The bird's tail is a thin film fan that the owner tilts by hand. Your piece holds the fan, hinges it and keeps its setting. Origin on the hinge axis, the fan behind.

The bearing is a pair of open jaws, 3.3 mm wide, with a 1.23 mm bore. Behind them stands a fixed arc, 1.2 mm thick and 3 to 5 mm from the axis, with V notches 0.25 mm deep in both faces every 9°. Fixed lugs lie under the axis, 2.2 to 3.7 mm below it, and should end the travel.

The fan's point is 9 mm behind the axis. Its straight edges spread 37.7° to each side and are 75 mm long. Two steering balls stand 18.7 mm behind and 9.7 mm to each side, with their tops 0.7 mm below the axis; the lowest setting is 2° up. Air turns the tail with about 1 N mm. Weight matters. 30,000 a year.

The notches face sideways, so the detent is a pair of leaves that squeeze the arc from both sides, and their forces cancel. Each is 0.8 mm thick and 1.2 mm high, with its pawl 8.7 mm from the root. Moulded 0.25 mm too close, it presses with about 3 × 5000 × 0.051 × 0.25 / 8.7³ = 0.3 N. I expect it to hold about 4 N mm, four times the air's push. A 0.6 mm gap beside each leaf lets it open the 0.42 mm needed to pass between notches.

Springs and long thin ribs both want stiffness, hence glass-filled nylon. The leaves stay loaded, so some relaxation must be tested.

The axle is 1.2 mm across, moulded in one with cheeks that sit 0.05 mm off the jaws each side. Toes 3 mm long meet the lugs. Two ribs 0.85 mm wide follow the fan's edges to 71 mm from its point and taper from 1.2 to 0.8 mm high. They clear the balls by about 0.8 mm in the lowest setting.

The model, in build123d:

```python
"""Tail yoke. Two cheeks carry the axle and reach down the bracket's sides; between them two leaves press their pawls into the arc's notches."""

import math
from build123d import *

BRACKET_W = 3.3
AXLE_D = 1.2
ARC_T = 1.2
NOTCH_DEPTH = 0.25
CHEEK_T, LEAF_T, LEAF_GAP, LEAF_END, LEAF_ROOT, CHEEK_PLAY = 0.8, 0.8, 0.6, 3.6, 13, 0.05
PAWL_R, PAWL_TIP, PAWL_PRELOAD = 4.3, 0.08, 0.25  # 0.3 N on each pawl: they start to climb at 4 N mm and click over at about 7, against about 1 from the air
TOE_L = 3
YOKE_W = ARC_T + 2 * (CHEEK_PLAY + LEAF_T + LEAF_GAP + CHEEK_T)
FAN_APEX = 9
FAN_CORNER = (68.5, 46)
RIB = 0.85
RIB_L = 71
RIB_TIP = 0.8
SIDE = Plane.XZ  # sketches from the side; its normal is -Y
UP = (Align.CENTER, Align.CENTER, Align.MIN)


def outline(points):
    return Face(Wire.make_polygon([Vector(*p) for p in points]))


def block(x, y, z, mode=Mode.ADD):
    """A box between two values of each axis."""
    with Locations((sum(x) / 2, sum(y) / 2, sum(z) / 2)):
        Box(abs(x[1] - x[0]), abs(y[1] - y[0]), abs(z[1] - z[0]), mode=mode)


def prism(plane, points, start, end, mode=Mode.ADD):
    """A polygon on that plane, extruded between two distances from it."""
    extrude(plane.offset(start) * outline(points), amount=end - start, dir=plane.z_dir, mode=mode)


inner, half, heel = ARC_T / 2 + CHEEK_PLAY, AXLE_D / 2, -LEAF_ROOT
slit, cheek, wide = inner + LEAF_T, BRACKET_W / 2 + CHEEK_PLAY, YOKE_W / 2
spread = math.degrees(math.atan2(FAN_CORNER[1], FAN_CORNER[0] - FAN_APEX))
tip = ARC_T / 2 - NOTCH_DEPTH - PAWL_PRELOAD  # the pawl is drawn into its notch by the leaf's preload
with BuildPart() as part:
    block((heel - 1.2, 0), (-wide, wide), (-half, half))
    for way in (-1, 1):
        edge = Plane(Pos(-FAN_APEX, 0, 0) * Rot(0, 0, -way * spread) * SIDE.location)  # a tapered rib along each edge of the fan
        prism(edge, [(-RIB_L, half), (-RIB_L, half - RIB_TIP), (heel + FAN_APEX - 2, -half), (heel + FAN_APEX, -half), (heel + FAN_APEX, half)], *sorted((0, way * RIB)))
        block((heel, -LEAF_END), (way * slit, way * (slit + LEAF_GAP)), (-half, half), Mode.SUBTRACT)
        block((-half, half), (way * cheek, way * wide), (-TOE_L, 0))
    block((heel, 0), (-inner, inner), (-half, half), Mode.SUBTRACT)
    block((-LEAF_END, 0), (-cheek, cheek), (-half, half), Mode.SUBTRACT)
    block((-LEAF_END, LEAF_GAP - LEAF_END), (-slit - LEAF_GAP, slit + LEAF_GAP), (-half, half), Mode.SUBTRACT)
    with Locations(SIDE):
        Cylinder(half, YOKE_W)
    for way in (-1, 1):
        with Locations(Plane((-PAWL_R, way * inner, 0), z_dir=(0, -way, 0))):
            Cone(inner - tip, PAWL_TIP, inner - tip - PAWL_TIP, align=UP)

result = part.part
```
